- Gives a prosthetic middle fingertip its shape and carries its grip pad.
- Datum: end joint axis, X to the tip, which lies at X 23.
- Held on a metal post 5 mm wide, 6 mm high and 12 mm long from the axis, pointing 12° towards the palm. An M1.6 × 5 screw with a 3 mm head enters the post's end.
- Behind the axis the same metal piece, the tip link, is a 5 mm wide lever to the coupler's pin at X -8, 5.1 mm towards the back of the hand. Its eye has a 2.3 mm radius.
- Two link cheeks, 9 mm across and of 3.1 mm radius, turn about the axis inside it through 43°.
- The shell behind is hollowed to a 7.85 mm radius about the axis on the palm side. Above the axis it ends in a flat face at X -7.8.
- A soft pad, 1.8 mm thick, covers the palm side and the tip. The screw goes in through a 2 mm hole in it, which stretches over the head.
- Load: 66 N upwards at X 11. Wet use.
- Next finger 21 mm away.
- 150 a year.

The shape curves in every direction and is hollow, so it is printed in PA12; 150 a year don't call for a mould.

The post sits in a pocket with 0.2 mm of clearance and takes the 66 N sideways, so the screw only holds the shell on. Under the screw head are 2.2 mm of nylon, which leaves 2.8 mm of thread in the post.

Outer walls are 1.2 mm, with a solid web round the post. Over the lever's slot the back thins to about 0.8 mm, and to 0.4 mm at its rounded rear edge. The hollow is open behind to let powder out, and saves mass at the far end of the finger.

Below the axis the rear is a barrel of 7.3 mm radius, so it rolls in the neighbouring shell with 0.55 mm of gap. Above the axis it is flat, 0.5 mm from the neighbour's end, and swings away from it as the finger bends. A 9.6 mm wide room inside clears the link cheeks, and a 5.4 mm wide slot clears the lever. The surface under the pad is set back 1.8 mm; the bare back is set back only 0.3 mm, so the pad stands slightly proud.

The model, in CadQuery:

```python
"""Long tip shell.

The origin lies on the end joint's axis, with X to the tip, Y to the back of the hand (the brief's up) and Z across.
"""

import math
import cadquery as cq

TIP_L, TIP_W = 23, 20  # length and width of the tip
COUPLER_END = (-8, 5.1)  # on the tip link
MAIN_PLAN = [(-6, 7.5), (3, 7.5, 20), (24, 5.3, 20), (33, 4.1, 10), (38.3, 2.5, 6), (49, 2.5)]  # of the main link: x, half width, radius; only the last half width is used here, which the post shares
NOSE_W = 2 * MAIN_PLAN[-1][1]
MIDDLE_W = 9
END_R = 3.1
COUPLER_R = 2.3
POST_L, POST_H, POST_ANGLE = 12, 6, -12
FIT = 0.2
SHELL_WALL = 2.2
HEAD_ROOM = 3.3
JOINT_R = 7.3
ROOM_W = MIDDLE_W + 0.6
DOME, RIDGE = 12, 1.4  # the ridge on the tip's back gives the facet behind the nail its point
TIP_WALL = 1.2  # the tip shell is hollow, and open behind to let the powder out
PAD_PROUD = 0.3
PAD_T = 1.8


def polar(radius, angle, center=(0, 0)):
    a = math.radians(angle)
    return center[0] + radius * math.cos(a), center[1] + radius * math.sin(a)


def lever(a, radius_a, b, radius_b):
    """Two eyes and the tangents between them."""
    heading = math.degrees(math.atan2(b[1] - a[1], b[0] - a[0]))
    spread = math.degrees(math.acos((radius_a - radius_b) / math.dist(a, b)))
    return (
        cq.Workplane("XY")
        .moveTo(*polar(radius_a, heading + spread, a))
        .threePointArc(polar(radius_a, heading + 180, a), polar(radius_a, heading - spread, a))
        .lineTo(*polar(radius_b, heading - spread, b))
        .threePointArc(polar(radius_b, heading, b), polar(radius_b, heading + spread, b))
        .close()
    )


def blend(rows, x):
    """The row at x, on smooth curves through the given rows that never overshoot them."""
    rates = [[(v - u) / (b[0] - a[0]) for u, v in zip(a, b)] for a, b in zip(rows, rows[1:])]
    slopes = [rates[0], *([2 * p * q / (p + q) if p * q > 0 else 0 for p, q in zip(a, b)] for a, b in zip(rates, rates[1:])), rates[-1]]
    k = sum(row[0] <= x for row in rows[1:-1])
    h = rows[k + 1][0] - rows[k][0]
    t = (x - rows[k][0]) / h
    return [(1 + 2 * t) * (1 - t) ** 2 * a + t * (1 - t) ** 2 * h * p + t * t * (3 - 2 * t) * b + t * t * (t - 1) * h * q
            for a, b, p, q in zip(rows[k], rows[k + 1], slopes[k], slopes[k + 1])][1:]


def oval(angle, fullness):
    """A point of the unit superellipse: fullness 2 is a circle, 8 nearly a square."""
    c, s = math.cos(math.radians(angle)), math.sin(math.radians(angle))
    reach = (abs(c) ** fullness + abs(s) ** fullness) ** (-1 / fullness)
    return c * reach, s * reach


def skin(point, stations, count):
    """A solid lofted through closed sections, each of count points from point(station, angle)."""
    sections = []
    for station in stations:
        points = [point(station, 270 + 360 * k / count) for k in range(count)]
        edge = cq.Edge.makeSpline(points, periodic=True, parameters=list(range(count + 1)))
        sections.append(cq.Wire.assembleEdges([edge]))
    return cq.Workplane(obj=cq.Solid.makeLoft(sections))


def steps(start, end, count):
    return [start + (end - start) * k / count for k in range(count + 1)]


def tip_point(x, angle, inset):
    half, dome = TIP_W / 2, TIP_L - DOME
    width, under, over, ridge, squareness = blend([(-9, half - 1.8, -5.5, 9.5, RIDGE, 1.8), (1, half - 0.8, -6.8, 9.7, RIDGE, 0.2), (dome, half, -8.8, 7.2, 0, 0.2),
                                                   (TIP_L, half - 0.3, -10, 4, 0, 0.2)], x)
    closing = math.sqrt(1 - (max(x - dome, 0) / (DOME - inset)) ** 2)
    across, up = oval(angle, 2 + squareness * closing)
    peak = ridge * max(up, 0) * (1 - abs(across)) ** 2
    return cq.Vector(x, (over + under) / 2 + closing * up * ((over - under) / 2 - inset) + peak, closing * across * (width - inset))


def tip_body(inset):
    dome = TIP_L - DOME
    stations = steps(-9, dome, 7) + [dome + polar(DOME - inset, a)[1] for a in steps(12, 87, 7)]
    return skin(lambda x, angle: tip_point(x, angle, inset), stations, 20)


def tip_side():
    """The tip from the side: a barrel about the end joint, and a facet behind the nail."""
    return (
        cq.Workplane("XY")
        .moveTo(-JOINT_R, 0)
        .threePointArc(polar(JOINT_R, -124), polar(JOINT_R, -68))
        .lineTo(*polar(15, -68))
        .lineTo(30, -14)
        .lineTo(30, 21.5)
        .lineTo(-JOINT_R, 8.2)
        .close()
    )


def tip_pad_side(lower=0):
    return (
        cq.Workplane("XY")
        .polyline([(-12, -14), (28, -14), (28, -1 - lower), (14, -1.6 - lower), (4, 0.4 - lower), (-3, -1.6 - lower), (-12, -2 - lower)])
        .close()
        .extrude(15, both=True)
        .edges(cq.NearestToPointSelector((-3, -1.6 - lower, 0))).fillet(20)
        .edges(cq.NearestToPointSelector((4, 0.4 - lower, 0))).fillet(20)
        .edges(cq.NearestToPointSelector((14, -1.6 - lower, 0))).fillet(30)
    )


def tip_room():
    """From the side: where the middle link's cheeks swing in the tip."""
    reach = END_R + 0.5
    return (
        cq.Workplane("XY")
        .moveTo(*polar(reach, 78))
        .lineTo(-14, 6.7)
        .lineTo(-14, -14)
        .lineTo(-8, -14)
        .lineTo(*polar(reach, -42))
        .threePointArc(polar(reach, 18), polar(reach, 78))
        .close()
    )


def tip_hollow():
    """The room on both sides of the web that holds the tip link's post."""
    round_post, round_screw = NOSE_W / 2 + FIT + TIP_WALL, HEAD_ROOM / 2 + TIP_WALL
    half = [(-12, round_post), (POST_L + TIP_WALL, round_post), (POST_L + SHELL_WALL, round_screw), (30, round_screw)]
    web = (
        cq.Workplane("XZ")
        .polyline(half + [(x, -y) for x, y in reversed(half)])
        .close()
        .extrude(15, both=True)
        .rotate((0, 0, 0), (0, 0, 1), POST_ANGLE)
    )
    return (
        tip_body(PAD_PROUD + TIP_WALL)
        .cut(tip_pad_side(-TIP_WALL))
        .union(tip_body(PAD_T + TIP_WALL))
        .intersect(tip_side().offset2D(-TIP_WALL).extrude(15, both=True))
        .cut(web)
    )


side = (
    tip_side()
    .extrude(15, both=True)
    .edges(cq.NearestToPointSelector((-JOINT_R, 8.2, 0)))
    .fillet(0.4)
)

link_room = (
    lever(COUPLER_END, COUPLER_R + FIT, (0, 0), POST_H / 2 + 0.3)
    .extrude(NOSE_W / 2 + FIT, both=True)
    .union(
        cq.Workplane("XY")
        .box(POST_L, POST_H + 2 * FIT, NOSE_W + 2 * FIT, centered=(False, True, True))
        .rotate((0, 0, 0), (0, 0, 1), POST_ANGLE)
    )
)

shell = (
    tip_body(PAD_PROUD)
    .cut(tip_pad_side())
    .union(tip_body(PAD_T))
    .intersect(side)
    .cut(tip_hollow())
    .cut(tip_room().extrude(ROOM_W / 2, both=True))
    .cut(link_room)
)

screw_plane = cq.Plane(
    origin=(*polar(POST_L + SHELL_WALL + 12, POST_ANGLE), 0),
    xDir=(0, 0, 1),
    normal=(*polar(1, POST_ANGLE), 0),
)
shell = shell.copyWorkplane(cq.Workplane(screw_plane)).cboreHole(2 * 0.9, HEAD_ROOM, 12, 16)

result = shell
```
